Between the turbine and the gears of a water-driven washing head we need a wall that lets the water through and holds the gears in.

It slides into a 44 mm bore that ends at a step 17.25 mm deep, 40.6 mm inside. Measure from that step, back towards the mouth. A diffuser disc presses on the part from the mouth side with up to 760 N, and must bear on it rather than on the bore's rim.

The turbine, 30 mm across, runs at 7.7 to 16.5 mm; its 18 mm hub reaches up to 6.8 mm. Its gear passes through the middle. A washer, 28.5 mm across, lies on the step-side face, held by a 14.05 mm collar pressed 3.5 mm into this part.

Flow is 30 l/min at up to 80 °C. With the diffuser off, the part must not drop out when the section is turned over. Quantity: 300 a year.

A cup turned from 316 does both jobs: its floor is the wall, and its rim carries the diffuser's push to the step. At 17.5 mm high it stands 0.25 mm out of the bore, so the diffuser meets the cup first.

The rim is 43.95 mm outside and 41 inside. That section of 197 mm² carries 760 N at 4 MPa, and leaves 5.5 mm round the turbine.

The floor is 5 mm thick, which holds the washer's 3.5 mm collar in the 14 mm eye and still clears the turbine's hub by 1.8 mm.

Eight 5 mm holes on a 34 mm circle pass the water at 500 / 157 = 3.2 m/s. They start just outside the washer and end inside the rim.

A groove near the step end takes an O-ring, whose grip keeps the cup in place when the section is turned over.

CAD program (FreeCAD, mm):

```python
"""Dividing flange. z = 0 is the rim's end, where the diffuser presses; the face on the bore's step is at z = 17.5."""

import math
import FreeCAD as App
import Part
from FreeCAD import Vector

EDGE = 0.5  # chamfer on edges and lead-ins
FINE_EDGE = 0.3
SLIP = 0.05  # a pilot is this much under its bore
THIN_GLAND_W = 2.2
THIN_GLAND_DEEP = 1.2
CHAMBER_D = 44  # the bore that the cup slides into
DIVIDER_H, DIVIDER_T, DIVIDER_BORE, DIVIDER_EYE, DIVIDER_GLAND_AT = 17.5, 5, 41, 14, 13.8
DIVIDER_PORTS, DIVIDER_PORT_D, DIVIDER_PCD = 8, 5, 34


def chamfered(corners):
    """The corners of a half section as plain (diameter, z) points, with their chamfers cut."""
    points = []
    for k, (d, z, *size) in enumerate(corners):
        if not size:
            points.append((d, z))
            continue
        for other in (corners[k - 1], corners[(k + 1) % len(corners)]):
            part = size[0] / math.hypot((other[0] - d) / 2, other[1] - z)
            points.append((d + (other[0] - d) * part, z + (other[1] - z) * part))
    return points


def half_section(corners):
    points = [Vector(d / 2, 0, z) for d, z in chamfered(corners)]
    return Part.Face(Part.makePolygon(points + [points[0]]))


def groove_section(groove):
    """A groove is (floor diameter, mouth diameter, from z, to z)."""
    floor, mouth, low, high = groove
    mouth += math.copysign(FINE_EDGE, mouth - floor)
    return half_section([(floor, low), (mouth, low), (mouth, high), (floor, high)])


def polar(radius, degrees):
    return radius * math.cos(math.radians(degrees)), radius * math.sin(math.radians(degrees))


DIVIDER_SECTION = [(DIVIDER_BORE, 0, FINE_EDGE), (CHAMBER_D - SLIP, 0), (CHAMBER_D - SLIP, DIVIDER_H, EDGE), (DIVIDER_EYE, DIVIDER_H, EDGE),
                   (DIVIDER_EYE, DIVIDER_H - DIVIDER_T, EDGE), (DIVIDER_BORE, DIVIDER_H - DIVIDER_T)]
DIVIDER_GLAND = (CHAMBER_D - 2 * THIN_GLAND_DEEP, CHAMBER_D, DIVIDER_GLAND_AT, DIVIDER_GLAND_AT + THIN_GLAND_W)
DIVIDER_PLACES = [polar(DIVIDER_PCD / 2, 360 * k / DIVIDER_PORTS) for k in range(DIVIDER_PORTS)]

flange = half_section(DIVIDER_SECTION).revolve(Vector(0, 0, 0), Vector(0, 0, 1), 360)
flange = flange.cut(groove_section(DIVIDER_GLAND).revolve(Vector(0, 0, 0), Vector(0, 0, 1), 360))
for x, y in DIVIDER_PLACES:
    flange = flange.cut(Part.makeCylinder(DIVIDER_PORT_D / 2, DIVIDER_H + 1, Vector(x, y, 0)))

result = flange
Part.show(result)
```
